- Job: one of two side plates that hang a camera gimbal's roll motor below a damper plate.
- Datum: y runs rearward from the camera's pitch axis, z up from the roll axis.
- Above: the damper plate is 2 thick and its underside is at z = 65. It has slots 8.1 × 2.1 at y = 47 and 69, and a Ø3.2 hole at y = 60 for an M3 × 10 screw from above.
- Rear cross plate, y = 70 to 72: tabs 2 long, 7.4 high at z = 28.4 and 5.2 high at z = 41.2.
- Front cross plate, y = 58 to 60: one tab 7.4 high at z = 28.4.
- Room: a turning arm fills everything within 53 of the roll axis ahead of y = 48. Circuit-board supports start at y = 84.
- Load: 0.2 kg at y = 0, at 5 g, shared by the two plates.
- The damper plate must unscrew for repair.
- Outdoors, dry. 4,000 a year, at low cost.

The load hangs 60 mm ahead of the only screw, so this plate must resist tipping as well as pull.

I rout it from 2 mm phenolic laminate. It is a flat shape, and sheet needs no mould.

The top edge bears on the damper plate up to 15.7 mm behind the screw, so half of the 0.59 N m at 5 g becomes about 19 N there. A nose forward to y = 40 resists upward jolts. Two 8 mm tabs locate the plate.

A T-slot takes an M3 square nut, which can't turn. The pocket is relieved sideways, so the nut keeps its whole ledge, and about 5 mm of sheet remains below the slot.

Under the nose the plate narrows to 11.2 mm. Bending there is 0.34 N m over 42 mm³, or 8 MPa. The front edge steps forward to y = 55 lower down, to take in the front cross plate.

Three slots, 0.1 mm larger than the tabs, leave room for epoxy. Ø0.9 corner reliefs let the tabs seat.

The model, in FreeCAD:

```python
"""Mast cheek, drawn flat: x here is the brief's y, and y here is the brief's z."""

import math

import FreeCAD as App
import Part
from FreeCAD import Vector

PLATE = 2
SLOT_PLAY = 0.1  # room for the epoxy round the cross plates' tabs, and play for the nut
TAB_CORNER = 0.4
RELIEF, RELIEF_INSET = 0.9, 0.25  # drilled into square inside corners, so that tabs seat
ROUTED_CORNER = 0.8
M3_CLEAR = 3.2
HEX_FLATS = 5.5
CAGE_GAP = 10
ROLL_FACE = 70
ROLL_CAGE = ROLL_FACE - CAGE_GAP
MAST_TABS = [(28.4, 7.4), (41.2, 5.2)]  # middle, height
CHEEK_FRONT, CHEEK_THROAT, CHEEK_BACK = 55, 64.5, 75.7
CHEEK_BOTTOM, CHEEK_KNEE, CHEEK_NECK = 21, 33.6, 42.5
CHEEK_FLARE, CHEEK_NOSE, CHEEK_CHIN, MAST_TOP = 50, 40, 57, 65  # the nose keeps 5 of sheet under its T-slot
CHEEK_TABS, CHEEK_TAB = (47, 69), 8
T_SLOT_AT, T_SLOT_DEPTH, T_NUT_DEPTH, T_POCKET = 60, 8.6, 3.3, 3.3


def profile(corners):
    """A face through corners (x, y, radius)."""
    points = [Vector(x, y, 0) for x, y, _ in corners]
    arcs = []
    for i, at in enumerate(points):
        radius = corners[i][2]
        back = (points[i - 1] - at).normalize()
        ahead = (points[(i + 1) % len(points)] - at).normalize()
        half = back.getAngle(ahead) / 2
        reach = radius / math.tan(half)
        middle = at + (back + ahead).normalize() * (radius / math.sin(half) - radius)
        arcs.append((at + back * reach, middle, at + ahead * reach))
    edges = []
    for i, arc in enumerate(arcs):
        edges.append(Part.LineSegment(arcs[i - 1][2], arc[0]).toShape())
        edges.append(Part.Arc(*arc).toShape())
    return Part.Face(Part.Wire(edges))


def square_corners(x, y, width, height):
    """The corners of a rectangle centred on x, y, each moved to where its relief is drilled."""
    dx, dy = width / 2 - RELIEF_INSET, height / 2 - RELIEF_INSET
    return [(x + i * dx, y + j * dy) for i in (-1, 1) for j in (-1, 1)]


up = Vector(0, 0, PLATE)
outline = profile([
    (CHEEK_FRONT, CHEEK_BOTTOM, 2.5), (CHEEK_BACK, CHEEK_BOTTOM, 2.5), (CHEEK_BACK, MAST_TOP, 0.5), (CHEEK_NOSE, MAST_TOP, 0.5),
    (CHEEK_NOSE, CHEEK_CHIN, 2.5), (CHEEK_THROAT, CHEEK_FLARE, 3), (CHEEK_THROAT, CHEEK_NECK, 5), (CHEEK_FRONT, CHEEK_KNEE, 5)])
slots = [(ROLL_CAGE - PLATE / 2, *MAST_TABS[0])] + [(ROLL_FACE + PLATE / 2, *tab) for tab in MAST_TABS]

tabs, cuts, reliefs = [], [], []
for y in CHEEK_TABS:
    left, right = y - CHEEK_TAB / 2, y + CHEEK_TAB / 2
    tabs.append(profile([
        (left, MAST_TOP - PLATE, TAB_CORNER), (right, MAST_TOP - PLATE, TAB_CORNER),
        (right, MAST_TOP + PLATE, TAB_CORNER), (left, MAST_TOP + PLATE, TAB_CORNER)]).extrude(up))
    reliefs += [(left - RELIEF_INSET, MAST_TOP + RELIEF_INSET), (right + RELIEF_INSET, MAST_TOP + RELIEF_INSET)]

for y, middle, height in slots:
    width, length = PLATE + SLOT_PLAY, height + SLOT_PLAY
    cuts.append(Part.makeBox(width, length, PLATE, Vector(y - width / 2, middle - length / 2, 0)))
    reliefs += square_corners(y, middle, width, length)

# T-slot for the screw and nut that hang the mast
radius = M3_CLEAR / 2
left, right = T_SLOT_AT - radius, T_SLOT_AT + radius
low, high = MAST_TOP - T_SLOT_DEPTH + radius, MAST_TOP + PLATE
sides = Part.makePolygon([Vector(right, low, 0), Vector(right, high, 0), Vector(left, high, 0), Vector(left, low, 0)])
end = Part.Arc(Vector(left, low, 0), Vector(T_SLOT_AT, low - radius, 0), Vector(right, low, 0)).toShape()
cuts.append(Part.Face(Part.Wire(sides.Edges + [end])).extrude(up))

half = (HEX_FLATS + SLOT_PLAY) / 2
left, right = T_SLOT_AT - half, T_SLOT_AT + half
ledge = MAST_TOP - T_NUT_DEPTH
floor = ledge - T_POCKET
routed = ledge - ROUTED_CORNER  # relieved sideways, so that the nut keeps its whole ledge
shoulder = routed - ROUTED_CORNER
base = Part.makePolygon([Vector(left, shoulder, 0), Vector(left, floor, 0), Vector(right, floor, 0), Vector(right, shoulder, 0)])
pocket = Part.Wire(base.Edges + [
    Part.Arc(Vector(right, shoulder, 0), Vector(right + ROUTED_CORNER, routed, 0), Vector(right, ledge, 0)).toShape(),
    Part.LineSegment(Vector(right, ledge, 0), Vector(left, ledge, 0)).toShape(),
    Part.Arc(Vector(left, ledge, 0), Vector(left - ROUTED_CORNER, routed, 0), Vector(left, shoulder, 0)).toShape()])
cuts.append(Part.Face(pocket).extrude(up))
reliefs += [(left + RELIEF_INSET, floor + RELIEF_INSET), (right - RELIEF_INSET, floor + RELIEF_INSET)]

cheek = outline.extrude(up).multiFuse(tabs).removeSplitter()
cheek = cheek.cut(cuts).removeSplitter()
holes = [Part.makeCylinder(RELIEF / 2, PLATE, Vector(x, y, 0)) for x, y in reliefs]
result = cheek.cut(holes).removeSplitter()
Part.show(result)
```
